- Closes the open end of a small air cylinder and stops the piston there.
- Datum: the inner face of a 21 x 1 retaining ring, on which the cap rests, measuring inward.
- The hole is 21.05 mm wide up to 1.2 mm, then narrows by a cone to the 20 mm bore at 2.2 mm.
- The piston must stop at 6.0 mm. Its face has an 8 mm recess in the middle for a screw head.
- Air comes through a 1.5 mm hole in the bore wall, centred at 5.5 mm. It must reach the piston even when that is against the stop.
- Loads: 330 N outward at the 10.5 bar proof pressure; 165 N from the stopped piston.
- It must be airtight from 0 to 60 °C and come out for service. Yearly need: 1,500.

One turned piece in 6061-T6, anodised, can be flange, plug and stop. The 20.9 mm flange sits on the retaining ring, and the cone keeps the cap from being pushed in too far.

The 19.9 mm plug carries a 17 x 1.5 O-ring in a groove of 17.6 mm. The groove leaves 1.2 mm for the 1.5 mm cord, a squeeze of 20%.

The plug ends at 4.9 mm, and only a 12 mm boss goes on to 6 mm. That leaves a ring-shaped room 4 mm wide and 1.1 mm high, into which the air hole opens, so pressure reaches the piston's rim at once. The boss is wider than the piston's recess and meets solid metal round it, at about 4 MPa under 165 N.

CAD program (FreeCAD, mm):

```python
"""End cap."""

import FreeCAD as App
import Part
from FreeCAD import Vector

EDGE = 0.3  # broken edges and lead-ins
CAP_FLANGE_D, CAP_FLANGE_H = 20.9, 1
CAP_D, CAP_H = 19.9, 4.9
CAP_GROOVE_D, CAP_GROOVE_Z, CAP_GROOVE_W = 17.6, 2, 2
CAP_BOSS_D, CAP_BOSS_TOP = 12, 6  # the closed stop; air from the lower port flows round it


def cap_profile():
    """Corners (radius, z) of the end cap from its boss down, without the O-ring's groove."""
    boss, plug, flange = CAP_BOSS_D / 2, CAP_D / 2, CAP_FLANGE_D / 2
    return [(boss - EDGE, CAP_BOSS_TOP), (boss, CAP_BOSS_TOP - EDGE), (boss, CAP_H), (plug - EDGE, CAP_H),
            (plug, CAP_H - EDGE), (plug, CAP_FLANGE_H), (flange, CAP_FLANGE_H), (flange, EDGE), (flange - EDGE, 0)]


corners = [(0, 0), *reversed(cap_profile()), (0, CAP_BOSS_TOP), (0, 0)]
profile = Part.Face(Part.makePolygon([Vector(r, 0, z) for r, z in corners]))
cap = profile.revolve(Vector(0, 0, 0), Vector(0, 0, 1), 360)

groove_base = Vector(0, 0, CAP_GROOVE_Z)
groove = Part.makeCylinder(CAP_FLANGE_D / 2, CAP_GROOVE_W, groove_base).cut(
    Part.makeCylinder(CAP_GROOVE_D / 2, CAP_GROOVE_W, groove_base))
cap = cap.cut(groove)

result = cap
Part.show(result)
```
